Please design the catch that holds down a drone's battery hatch. There is one at each end of the hatch, so we need 200 a year. A gloved finger must turn it, and vibration must not.

It lies flat and pivots on an M3 screw, under a rubber washer 7 mm across. From that pivot:

- the hatch's edge is 13.5 mm away, and its bearing pad, level with the catch's underside, is 18 mm away;
- a sprung 3 mm ball presses up from below at 5.5 mm, on the hatch's side;
- a fixed 2 mm pin stands at 5.5 mm on the opposite side, and ends 1.8 mm above the catch's underside.

Shut, it covers the pad. After exactly a quarter turn it must clear the hatch and stay there. Air lifts the hatch with about 10 N, shared by the two catches. It lives outdoors.

Everything this catch does can be cut into a flat plate, so it is laser-cut from 2 mm aluminium 6061-T6 and tumbled to take off the sharp edges.

An arm 8 mm wide reaches 22 mm from the pivot, 4 mm past the pad. A 14 mm tail gives the finger something to push. Round the 3.2 mm pivot hole the plate widens to an 18 mm disc, which makes room for the detents. Turned open, the disc reaches only 9 mm toward the hatch, whose edge is at 13.5.

An arc slot, 2.3 mm wide, runs round the fixed pin, and its ends stop the turn at exactly 90°. Two 2.4 mm holes, a quarter turn apart, drop over the ball in the shut and open positions. The ball enters them by 0.6 mm.

With 5 N at the pad, the section through the pivot and the openings beside it sees 90 N mm: about 13 MPa.

The part in build123d (millimetres):

```python
"""Turn button."""

import math
from functools import cache
from build123d import *

CUT = Mode.SUBTRACT
LATCH_BOSS = 18
BUTTON = (-14, 22, 8)
BUTTON_T = 2
LATCH_TURN, DETENT_R, DETENT_HOLE, LATCH_PIN, LATCH_SLOT = 90, 5.5, 2.4, (2, 6), 2.3  # a pin ends a button's quarter turn, and a ball holds it at both ends


@cache
def make_turn_button():
    """The ball and the friction washer hold it against 4 N at its tip."""
    back, front, width = BUTTON
    short = math.degrees((LATCH_SLOT - LATCH_PIN[0]) / 2 / DETENT_R)
    with BuildPart() as button:
        with BuildSketch():
            with Locations(((back + front) / 2, 0)):
                SlotOverall(front - back, width)
            Circle(LATCH_BOSS / 2)
            Circle(1.6, mode=CUT)
            with PolarLocations(DETENT_R, 2, -LATCH_TURN, 2 * LATCH_TURN):
                Circle(DETENT_HOLE / 2, mode=CUT)
            with BuildLine(mode=Mode.PRIVATE) as slot:
                CenterArc((0, 0), DETENT_R, 180 - LATCH_TURN + short, LATCH_TURN - 2 * short)
            SlotArc(slot.edge(), LATCH_SLOT, mode=CUT)
        extrude(amount=BUTTON_T)
    return button.part


result = make_turn_button()
```
